Under the thin pitch board of a foosball table, two cross members keep it from sagging and tie the long walls together. Design one of them. Heights are from the walls' lower edge.

- The walls' inner faces are 530 mm apart.
- The pitch board's underside is 43 mm up. Nothing may hang below the walls.
- From each wall stand a cam bolt, 30 mm up, and a 6 mm dowel, 12 mm up. The bolt is 8 mm or less across, and its head ends 32.4 mm from the wall. The dowel stands out 19 mm.
- The bolt's mate is a bought cam, 15 mm across and 11.5 mm high, made for 15 mm board. Its centre sits 34 mm from the wall.
- A child's hand may press on the pitch with 100 N right above the member.
- A rod slammed against its stop pulls the member lengthwise with about 400 N.
- Quantity: 60,000 a year. It can't be seen in use.

A plain strip of 15 mm MDF does this, routed to 530 by 43 mm and left unfaced, since nobody sees it. It fills the whole height under the pitch. With 100 N in the middle, the bending moment is 13 N m and the stress 2.9 MPa, far below what MDF bears. The strip bends about 1 mm.

The cams sit in 15.2 mm pockets, 12 mm deep, with their centres 34 mm from each end. That leaves a 3 mm floor. Ahead of each pocket lie 26 mm of board. A 400 N pull shears that on two planes of 26 by 12 mm, at about 0.6 MPa.

Each end is drilled twice: 8 mm wide and 34 deep for the bolt, which runs through into the pocket, and 6 mm wide and 20 deep for the dowel. The dowel stays dry. It only locates the strip and stops it from turning about the bolt.

The model, in CadQuery:

```python
"""Brace. Carries the field and ties the sides together against the rods' blows.

Drawn lying flat: y is the height from the walls' lower edge, and z runs through the board's thickness.
"""

import cadquery as cq

WIDTH = 560
BOARD = 15
INNER_W = WIDTH - 2 * BOARD
FIELD_TOP = 47
FIELD_T = 4
FIELD_UP = FIELD_TOP - FIELD_T
CAM_UP, DOWEL_UP = 30, 12  # a cam draws each end of a brace tight, and a dry dowel locates it
CAM_FROM_END = 34
CAM_SEAT = 15.2
CAM_DEEP = 12
CAM_BORE = 8
DOWEL_IN_SIDE = 11
CAM_XS = (CAM_FROM_END - INNER_W / 2, INNER_W / 2 - CAM_FROM_END)
WOOD_DOWEL_D = 6  # diameter, and the drill's
WOOD_DOWEL_L = 30  # length


def brace_bores():
    """Place, way, diameter and depth of the holes for cam bolt and dowel in each end."""
    return [((s * INNER_W / 2, y, BOARD / 2), (-s, 0, 0), d, deep) for s in (-1, 1)
            for y, d, deep in ((CAM_UP, CAM_BORE, CAM_FROM_END), (DOWEL_UP, WOOD_DOWEL_D, WOOD_DOWEL_L - DOWEL_IN_SIDE + 1))]


brace = (
    cq.Workplane("XY")
    .box(INNER_W, FIELD_UP, BOARD, centered=(True, False, False))
    .faces(">Z")
    .workplane(origin=(0, 0, BOARD))
    .pushPoints([(x, CAM_UP) for x in CAM_XS])
    .hole(CAM_SEAT, CAM_DEEP)
)
for at, way, d, deep in brace_bores():
    brace = brace.cut(cq.Workplane(cq.Plane(origin=at, normal=way)).circle(d / 2).extrude(deep))

result = brace
```
